- Inboard half of a two-piece wheel for a small field rover. Datum: the wheel's mid-plane, where the outboard half lies against it.
- Tyre 4.10/3.50-4 with tube: bead seat 101.6 mm in diameter, flange face 26 mm from the mid-plane.
- Hub: 30 mm pilot and an 84 mm flange that bears on this half's inboard side; four M8 bolts on a 68 mm circle, heads inboard.
- Tube valve: 9 mm foot on the bead seat, 13 mm from the mid-plane; its bent stem points inboard.
- Nothing else within 40 mm inboard of the mid-plane.
- Load at the wheel: 1.6 kN in a hard drop, torque up to 16.2 N m.
- Stones, mud and salt water.
- Quantity: 800 a year.

A dished sheet part does this job with little weight, and 800 a year justify a drawing tool. DC01 draws well, and a dent from a stone does not crack it. Zinc plating protects it.

The sheet is 1.2 mm thick. A flat disc runs past the 84 mm hub flange before it bends into the 101.6 mm bead seat, so the flange bears on flat metal. At 26 mm the sheet turns outward to 126 mm, and its last 5 mm are turned inboard. This lip stiffens the edge and keeps it away from the tyre.

The bore is 30.4 mm for the pilot, with four 9 mm bolt holes. The 9 mm valve hole lies at 45°, midway between two bolts, so that the stem clears their heads. The disc has no drain holes. Four 4 mm holes on a 76 mm circle would reach only 80 mm across, so the 84 mm hub flange would cover them and they would drain nothing. The dish is open inboard, and water runs off over its edge.

The part in CadQuery (millimetres):

```python
"""Inner rim."""

import cadquery as cq

CLEAR = {3: 3.4, 4: 4.5, 5: 5.5, 6: 6.6, 8: 9}  # clearance holes
RIM_T, RIM_SEAT_R, RIM_HALF, RIM_R, RIM_BEND = 1.2, 50.8, 26, 63, 4  # 4 inch bead seat, for a 4.10/3.50-4 tyre
RIM_LIP_RISE = 5
RIM_BORE = 30.4
WHEEL_PCD, WHEEL_BOLT = 68, 8
WHEEL_BOLTS = [(WHEEL_PCD / 2, 0), (0, WHEEL_PCD / 2), (-WHEEL_PCD / 2, 0), (0, -WHEEL_PCD / 2)]
VALVE_ANGLE, VALVE_Z, VALVE_HOLE = 45, 13, 9

wide = RIM_BEND + RIM_T  # bend radius on the outside of a bend
tight = RIM_BEND - RIM_T  # inside of the lip's bend

half = (
    cq.Workplane("XZ")
    # the tyre-side face, from the bore out to the lip
    .moveTo(RIM_BORE / 2, 0)
    .lineTo(RIM_SEAT_R - wide, 0)
    .tangentArcPoint((wide, wide))
    .lineTo(RIM_SEAT_R, RIM_HALF - RIM_BEND)
    .tangentArcPoint((RIM_BEND, RIM_BEND))
    .lineTo(RIM_R - RIM_BEND, RIM_HALF)
    .tangentArcPoint((RIM_BEND, RIM_BEND))
    .lineTo(RIM_R, RIM_HALF + RIM_LIP_RISE)
    # and back along the other face of the sheet
    .lineTo(RIM_R - RIM_T, RIM_HALF + RIM_LIP_RISE)
    .lineTo(RIM_R - RIM_T, RIM_HALF + RIM_BEND)
    .tangentArcPoint((-tight, -tight))
    .lineTo(RIM_SEAT_R + RIM_BEND, RIM_HALF + RIM_T)
    .tangentArcPoint((-wide, -wide))
    .lineTo(RIM_SEAT_R - RIM_T, wide)
    .tangentArcPoint((-RIM_BEND, -RIM_BEND))
    .lineTo(RIM_BORE / 2, RIM_T)
    .close()
    .revolve(360, (0, 0, 0), (0, 1, 0))
)

bolt_holes = (
    cq.Workplane("XY")
    .workplane(offset=-1)
    .pushPoints(WHEEL_BOLTS)
    .circle(CLEAR[WHEEL_BOLT] / 2)
    .extrude(RIM_T + 2)
)

valve_hole = (
    cq.Workplane("YZ", origin=(RIM_SEAT_R, 0, VALVE_Z))
    .circle(VALVE_HOLE / 2)
    .extrude(3, both=True)
    .rotate((0, 0, 0), (0, 0, 1), VALVE_ANGLE)
)

result = half.cut(bolt_holes).cut(valve_hole)
```
